At the end of a crawler track away from the drive, a plain wheel turns the chain round. Dimensions are from the wheel's axis and middle plane.
- Chain: pitch 190 mm, pins at radius 320. Its two link strands lie 45 to 85 mm from the middle plane and run on rails 60 mm inside the line between pins. Bushes 59 mm thick cross the gap between the strands.
- The wheel must carry the links and keep the chain from running off sideways.
- Fixed shaft of 70 mm. Two flanged bushes, 85 mm outside and 60 mm long, are pressed in from the ends and run in oil.
- Face seals 130 mm across and 15 mm wide bear on the yoke, whose arms stand at ±96 mm. The yoke's back is 290 mm from the axis.
- Load: 137 kN, when the recoil spring is fully squeezed (597 N/mm × 230 mm).
- About 25 rpm, in mud and stones.
- 80 a year.

Hub, web and rim are very different in thickness, and 80 a year doesn't pay for forging dies. So the wheel is sand cast in steel, then bored and turned where bushes, seals and chain touch it.

The link rails pass the axis at √(320² − 95²) − 60 = 245.6 mm, so the treads are turned to 491 mm diameter. Between them stands a ridge 80 mm wide at its root. It has 5 mm of play to each strand and guides the chain sideways. At 544 mm diameter it stays 18 mm clear of the chain's bushes and of the yoke's back.

The web is 36 mm thick. Where it meets the hub, 137,000 / (166 × 36) = 23 MPa. The flanks of hub and rim taper, so the pattern draws out to both sides.

One 85 mm bore takes both bushes in line and leaves 42 mm between them for oil. Recesses of 130 mm, 14 mm deep, hold the seals. The hub ends 1 mm short of each yoke arm.

The model, in CadQuery:

```python
"""Idler."""

import cadquery as cq

IDLER_BUSH_D = 85
IDLER_HUB = 95
IDLER_RECESS = 81
FACE_SEAL_D = 130
IDLER_HALF = [(IDLER_BUSH_D / 2, IDLER_RECESS), (FACE_SEAL_D / 2, IDLER_RECESS), (FACE_SEAL_D / 2, IDLER_HUB), (78, IDLER_HUB), (83, 18), (205, 18), (215, 85), (245.5, 85), (245.5, 40), (272, 36)]
IDLER_OUTLINE = [*((r, -z) for r, z in IDLER_HALF), *IDLER_HALF[::-1]]

result = (
    cq.Workplane("XZ")
    .polyline(IDLER_OUTLINE)
    .close()
    .revolve(360, (0, 0), (0, 1))
    # web corners, at the hub and at the rim
    .edges("%CIRCLE")
    .filter(lambda e: round(e.radius(), 3) in (83, 205))
    .fillet(15)
)
```
